Inside a hermetic scroll compressor, one piece carries the crankshaft's main bearing and forms the bed under the scrolls. Heights are in mm from the capsule's foot, on the shaft's axis.

- Shell: bore 180, with a land to stand on at 356.
- Fixed scroll: seats at 388.1, with six M8 screws, every 60° from 30°, and two 6 mm dowels, at 120° and 240°, all on a 162 circle. Angles run from +x toward +y.
- Roller bearing: 80 × 23, from 300 to 323.
- Thrust bush: 41 across, up to 288, with a 50 mm flange above.
- Motor, below: winding up to 276, with a hole 101 across; rotor up to 252.5.
- Balance weight: turns, 86 across, up to 367.
- Anti-rotation ring: 112 across, underside at 369, slides 5 each way along x on two keys 7.92 wide and 5 deep.
- Orbiting plate: 135 across, 10 thick, underside at 378, circling at radius 5.
- Load: 4.3 kN, turning with the shaft.
- Hot oil; discharge gas must pass downward from three grooves in the fixed scroll's rim, at -60°, 0° and 60°, and leaves the shell on the -x side.
- 1,200 a year.

The stepped bowl has thick and thin places and must stay true, so I cast it in grey iron, in sand, and age it before machining. All round seats are turned in one chucking and then ground, which keeps bearing, bush and shell seat in line.

The rim is 180.1 mm, so it shrinks into the shell with 0.1 mm of interference. Three 8 mm pins, reamed through the shell, secure it. Six ribs, 8 mm thick at the rim and 6 at their foot, carry the bearing's load from the bowl out to the rim.

Each room follows what moves in it. The plate sweeps 145 mm and gets 146; the ring sweeps 122 and gets 123; the weight, 86 across, gets 89. The ledge lies 10.1 mm under the joint, which leaves the 10 mm plate 0.1 mm of float. The key slots are 6 mm deep, so the keys never touch bottom.

Three grooves, cut 7 mm into the rim, let the gas down to the motor.

CAD program (build123d, mm):

```python
"""Bearing frame. Origin at the capsule's foot."""

import math
from types import SimpleNamespace as Sizes
from build123d import *

X, Y, Z = Vector(1, 0, 0), Vector(0, 1, 0), Vector(0, 0, 1)
CUT = Mode.SUBTRACT
COARSE_PITCH = {3: 0.5, 4: 0.7, 5: 0.8, 6: 1, 8: 1.25}
TAP_DRILL = {3: 2.5, 4: 3.3, 5: 4.2, 6: 5, 8: 6.8}
LEAD = 0.5  # lead-in of bores and spigots
DRILL_POINT = 0.3  # in diameters
SHELL = Sizes(d=190, raw=178, bore=180, mouth=182, low=47, top=430, lap=10)
SHAFT = Sizes(low=55, foot=25, foot_top=108, seat=32, journal=35, shoulder=291, main=40, flange=52, flange_top=326, collar=48, collar_top=346, pin=21.5, pin_flats=20, top=376, oil_way=6, gallery=9.8, gallery_top=280, feed=3, flat=0.5, flat_long=20, end_play=0.3)
ROLLER = Sizes(bore=40, d=80, wide=23, low=300, roller=10, count=15, corner=1.1)  # NU2208 E, with clearance C4: its two tight rings take up to 0.06 of it
LOWER_BUSH = Sizes(d=41, low=258, top=288, flange=50, bore=SHAFT.journal + 0.09)  # the bore closes by 0.03 as it is pressed in
PRESS = 0.04
SHRINK = 0.1  # of stator and frame in the shell, which grows by 0.04 under pressure
CHAMBER_H = ROLLER.low + ROLLER.wide
BEARING_FRAME = Sizes(low=259, neck=56, waist=66, waist_h=280, bowl=105, bowl_h=294, grip=98, grip_h=316, flare_h=340, flare=132, underside_h=353, rim=168, flange_h=356,
                      crank_room=89, ring_room=123, ring_h=369, plate_room=146, ledge_h=378, top=388.1)
FRAME_RIBS = Sizes(count=6, t=8, reach=78, low=320, root=3)
FRAME_PIN = Sizes(d=8, long=14, sunk=8, deep=10, pilot=7.8, seat=8.02, h=370, angles=(15, 135, 255))  # shell and frame are drilled and reamed as one; the pins are welded to the shell
SCROLL_SCREW, SCROLL_DOWEL = Sizes(d=8, long=35, hole=9, tapped=18), Sizes(d=6, long=20, sunk=10, pilot=5.8, seat=5.99, slot=2, slot_wide=6.06)
OLDHAM = Sizes(inner=98, outer=112, t=8, key=8, key_high=5, slot=6, play=0.08)
FIXED = Sizes(d=179.6, flange=20, cast_flange=22.5, land=147, body=136, high=48, boss=34, boss_high=66, pad=24, pad_high=52, root=2.2, circle=162, dowels=(120, 240), discharge=15, injection=6)
GAS_GROOVES = Sizes(d=20, circle=186, angles=(-60, 0, 60))  # opposite the outlet, so that the gas crosses the motor


def on(point, axis=Z, across=None):
    """The place whose z runs along the axis, and whose x runs across."""
    axis = Vector(axis)
    return Plane(origin=Vector(point), z_dir=axis, x_dir=across or (Y if abs(axis.X) > 0.9 else X)).location


def rod(d, z0, z1, at=((0, 0),), mode=Mode.ADD):
    """Round steps along z."""
    with Locations(*[(x, y, (z0 + z1) / 2) for x, y, *_ in at]):
        Cylinder(d / 2, abs(z1 - z0), mode=mode)


def bore(d, z0, z1, at=((0, 0),)):
    rod(d, z0, z1, at, CUT)


def drill(d, points, way, depth, mode=CUT):
    """Holes, or round stubs, from the points along any way."""
    with Locations(*[on(p, way) for p in points]):
        Cylinder(d / 2, depth, align=(Align.CENTER, Align.CENTER, Align.MIN), mode=mode)


def lead_in(d, points, way, size=LEAD):
    """Chamfers the mouths of holes."""
    with Locations(*[on(p, way) for p in points]):
        Cone(d / 2 + size, d / 2, size, align=(Align.CENTER, Align.CENTER, Align.MIN), mode=CUT)


def tapped(d, points, way, depth):
    """Blind threads, drilled two pitches deeper."""
    drill(d, points, way, depth)
    drill(TAP_DRILL[d], points, way, depth + 2 * COARSE_PITCH[d])


def outline(points, plane=Plane.XZ):
    with BuildSketch(plane) as section:
        Polygon(*points, align=None)
    return section.sketch


def circle_of(d, angles):
    return [(d / 2 * math.cos(math.radians(a)), d / 2 * math.sin(math.radians(a))) for a in angles]


def rims(part, d, *heights):
    """The round edges of that diameter at those heights."""
    return [e for e in part.edges().filter_by(GeomType.CIRCLE) if abs(2 * e.radius - d) < 0.01 and any(abs(e.arc_center.Z - z) < 0.01 for z in heights)]


FRAME_PIN_WAYS = [Vector(way) for way in circle_of(2, FRAME_PIN.angles)]


def frame_pin_holes(d, height):
    with Locations(*[on(way * (SHELL.bore / 2 - FRAME_PIN.deep) + Z * height, -way, Z) for way in FRAME_PIN_WAYS]):
        Cylinder(d / 2, FRAME_PIN.deep + FRAME_PIN.long, align=(Align.CENTER, Align.CENTER, Align.MAX), mode=CUT)
        Cone(d / 2, 0, DRILL_POINT * d, align=(Align.CENTER, Align.CENTER, Align.MIN), mode=CUT)


SCROLL_BOLTS = circle_of(FIXED.circle, range(30, 360, 60))
SCROLL_DOWELS = circle_of(FIXED.circle, FIXED.dowels)
FRAME_SLOT = (BEARING_FRAME.crank_room / 2 - 5, BEARING_FRAME.ring_room / 2)


def key_slots(ends, angle, z0, z1):
    """Two radial slots for the Oldham ring's keys."""
    with BuildSketch(Plane.XY.offset(z0)) as slots:
        with PolarLocations(sum(ends) / 2, 2, angle):
            SlotCenterToCenter(ends[1] - ends[0], OLDHAM.key)
    extrude(slots.sketch, amount=z1 - z0, mode=CUT)


def frame_casting():
    """What stays as cast of the bearing frame: neck, bowl and the ribs under the flange."""
    f, ribs = BEARING_FRAME, FRAME_RIBS
    knees = [(f.waist, f.waist_h), (f.bowl - 2, f.bowl_h), (f.bowl, f.flare_h), (f.flare, f.underside_h)]
    with BuildPart() as rib:
        extrude(outline([(1 - ribs.t / 2, ribs.low), (ribs.t / 2 - 1, ribs.low), (ribs.t / 2, f.flange_h), (-ribs.t / 2, f.flange_h)], Plane.YZ), amount=ribs.reach)
        extrude(outline([(f.waist / 2, ribs.low), (f.grip / 2, ribs.low), (ribs.reach, f.flange_h), (f.waist / 2, f.flange_h)]), amount=ribs.t, both=True, mode=Mode.INTERSECT)
        fillet(rib.edges().filter_by(lambda e: e.center().X > f.grip / 2 and ribs.low < e.center().Z < f.underside_h), 2)
    half = 180 / ribs.count
    with BuildPart() as sector:
        revolve(outline([(d / 2, h) for d, h in ((0, f.low), (f.neck, f.low), *knees, (f.rim, f.underside_h), (f.rim, f.flange_h), (0, f.flange_h))], Plane.XZ.rotated((0, 0, -half))), Axis.Z, 2 * half)
        fillet([edge for d, h in knees for edge in rims(sector, d, h)], 6)
        add(rib.part)
        fillet(sector.edges(Select.NEW), ribs.root)
    with BuildPart() as part:
        with PolarLocations(0, ribs.count, half):
            add(sector.part)
    return part.part


f = BEARING_FRAME
with BuildPart() as part:
    rod(SHELL.bore + SHRINK, f.flange_h, f.top)
    chamfer(rims(part, SHELL.bore + SHRINK, f.flange_h, f.top), LEAD)
    bore(f.plate_room, f.ledge_h, f.top)
    bore(f.ring_room, f.ring_h, f.top)
    key_slots(FRAME_SLOT, 0, f.ring_h - OLDHAM.slot, f.ledge_h)
    tapped(SCROLL_SCREW.d, [(x, y, f.top) for x, y in SCROLL_BOLTS], -Z, SCROLL_SCREW.tapped)
    bore(SCROLL_DOWEL.seat, f.top - SCROLL_DOWEL.sunk - 1, f.top, SCROLL_DOWELS)
    bore(SCROLL_DOWEL.pilot, f.top - SCROLL_DOWEL.sunk - 2, f.top, SCROLL_DOWELS)
    lead_in(SCROLL_DOWEL.seat, [(x, y, f.top) for x, y in SCROLL_DOWELS], -Z)
    frame_pin_holes(FRAME_PIN.seat, FRAME_PIN.h)
    add(frame_casting())
    revolve(outline([(f.grip / 2, f.waist_h), (f.bowl, f.waist_h), (f.bowl, f.grip_h), (f.grip / 2, f.grip_h)]), Axis.Z, mode=CUT)  # turned true for the chuck
    bore(f.crank_room, CHAMBER_H, f.top)
    bore(ROLLER.d - PRESS, ROLLER.low, f.top)  # about P7: the load turns with the crank
    lead_in(ROLLER.d - PRESS, [Z * CHAMBER_H], -Z, 1)
    bore(ROLLER.d - 8, ROLLER.low - 2, f.top)
    bore(LOWER_BUSH.flange + 2, LOWER_BUSH.top, f.top)
    bore(LOWER_BUSH.d, f.low, f.top)
    lead_in(LOWER_BUSH.d, [Z * LOWER_BUSH.top], -Z, 1)
    bore(GAS_GROOVES.d, f.underside_h, f.top, circle_of(GAS_GROOVES.circle, GAS_GROOVES.angles))

result = part.part
```
